- Joins the top of a rail post to the beam above it, in the portal of a foam cutter.
- Depths count from the post's front face. The post is 50 wide and 100 deep.
- The beam is 200 deep, with its front flush with the post's. Its underside lies 10 above the post's top, and 2 of that is kept for a shim.
- The beam's 6 mm lower wall has two M6 threads on the post's middle line, at depths 125 and 152. They are reached from below.
- A guide rail runs up the post's front and on over the beam, so nothing may stand forward of depth 0.
- Load: about 120 N fore and aft. Half of the lifted frame makes a couple of some 250 N m on a post 2.08 m high.
- 80 a year.

The screws lie behind the post, so the cap has to reach back past it. I cut a flat plate of 50 x 170 mm from 8 mm S235 by laser and weld it on the post. Its front edge is flush with the post, so the rail passes the joint freely. The other 70 mm form a tongue under the beam.

The 8 mm thickness fills the gap that the shim leaves. An M6 x 16 screw then passes 8 mm of cap and 2 mm of shim, and has 6 mm left for the beam's wall.

The first hole is 25 mm behind the post, which leaves 20 mm beside the screw's 10 mm head for the weld and a key. Both holes are 6.6 mm, for a little play when the beam is set. The 120 N load is small for two M6 screws, so access sets the shape.

The part in CadQuery (millimetres):

```python
"""Post cap. The origin is the middle of its underside, and +y runs to the back, so the post's front lies at y = -85."""

import cadquery as cq

CLEAR = {3: 3.4, 4: 4.5, 5: 5.5, 6: 6.6, 8: 9, 10: 11, 12: 13.5, 14: 15.5}
POST_CAP = (50, 170, 8)
POST_SCREWS = (125, 152)  # depths from the post's front


def plate(size, *holes):
    """A rectangular plate; each set of holes is its points and diameter."""
    part = cq.Workplane("XY").box(*size, centered=(True, True, False))
    for points, d in holes:
        part = part.cut(
            cq.Workplane("XY").pushPoints(points).circle(d / 2).extrude(size[2])
        )
    return part


POST_HOLES = [(0, y - POST_CAP[1] / 2) for y in POST_SCREWS]

result = plate(POST_CAP, (POST_HOLES, CLEAR[6]))
```
